Plugged in by hand, a surge cartridge makes contact through flat pins in its back wall, each of which takes up to 25 N of pull and 40 kA surges (8/20 µs, about 20,000 A²s). The wall is 1.2 mm thick, with an open-ended slot 5.4 mm wide that a lid closes afterwards. Behind the wall's outer face, the pin passes a slot of 7.6 x 2 mm and enters a spring contact, which is 0.48 mm wide at rest, grips 3.4 mm behind that face and has its bottom at 8.8 mm. Inside, 6.9 mm are free from the same face, for a soldered copper tab or a welded braid. The same pin is used 400,000 times a year.

A pin that is plugged under spring pressure should be harder than soft copper, and brass still conducts well enough. I blank it from 1 mm brass, tumble off the burrs and tin it. It stays flat, so it needs no bending.

It is 7 mm wide and 14 mm long. Of this, 7.5 mm stand out behind the wall, which takes the end well past the grip at 3.4 mm and stops short of the contact's bottom. The 5.3 mm inside the wall give room for solder or weld.

Two notches leave a neck 5 mm wide and 1.35 mm long. It drops sideways into the slot, and the shoulders carry push and pull into the wall. At the neck's 5 mm² a full surge warms the brass by 20,000 x 6.2e-8 / ((5e-6)² x 3.2e6) = 16 K. Corners have a radius of 0.8 mm to lead in. The blade is symmetrical across its width and thickness, so either face can go up.

The part in build123d (millimetres):

```python
"""Contact blade. Two notches key it into the cartridge's back wall.

The wall's outer face lies at Y = 18 (POCKET_Y); the end that plugs in points to -Y.
"""

from build123d import *

POCKET_Y = 18
BLADE_W = 7
BLADE_T = 1
BLADE_R = 0.8
BLADE_Y = (10.5, 24.5)
NECK_W = 5
NECK_L = 1.35
CUT = Mode.SUBTRACT


def patch(x0, x1, y0, y1, mode=Mode.ADD):
    """A rectangle by its edges, in the open sketch."""
    with Locations(((x0 + x1) / 2, (y0 + y1) / 2)):
        Rectangle(abs(x1 - x0), abs(y1 - y0), mode=mode)


with BuildPart() as blade:
    with BuildSketch() as flat:
        patch(-BLADE_W / 2, BLADE_W / 2, *BLADE_Y)
        fillet(flat.vertices(), BLADE_R)
        for s in (1, -1):
            patch(s * NECK_W / 2, s * BLADE_W, POCKET_Y, POCKET_Y + NECK_L, CUT)
    extrude(amount=BLADE_T / 2, both=True)

result = blade.part
```
